For the road, a drilling rig lays its mast flat on an upright steel plate, the mast rest. Hoses run under the mast just there. A pair of identical runners must take the weight and keep the hoses clear.

Measure across from the mast's centre plane, and along from the lower hose clip.
- The mast is a steel box 200 mm wide. Its corners are rounded to 20 mm, so its underside is flat out to 80 mm on each side.
- Hoses lie between -53 and +48 mm across.
- Clips at 0 and 1,000 mm are 150 mm wide and 36 long. With their bolt heads they hang 55 mm down.
- The rest is 20 mm thick, has a flat seat out to 112 mm on each side, and meets the mast at 475 mm. The mast may be parked 250 mm either way.
- Load on the pair: 35 kN, with road shocks.
- Rain and road dirt. 50 runners a year.

Hoses and clips leave little choice of place. I stand a flat bar on edge at 70 mm on each side of the centre. At 20 mm wide it spans 60 to 80 mm, clear of the hoses, just on the mast's flat and well within the rest's seat.

It is 60 mm high, so the clips' bolt heads stay 5 mm above the level of the seat.

The clips are wider than the gap between the runners, so each runner must end between them. A length of 600 mm, from 200 to 800, leaves 182 mm to each clip and still meets the rest when the mast is parked 250 mm off its usual place.

Half of 35 kN on a 20 x 20 mm contact is 44 MPa, easy for S355. The bar is sawn from stock, welded along the mast and painted.

The model, in CadQuery:

```python
"""Mast skid, drawn about the middle of its section: height along y, length along z from one end.

SKID_YS counts along the mast from a point 4,000 mm before the lower hose clip.
"""

import cadquery as cq

SKID = (20, 60)
SKID_YS = (4200, 4800)

result = cq.Workplane("XY").rect(*SKID).extrude(SKID_YS[1] - SKID_YS[0])
```
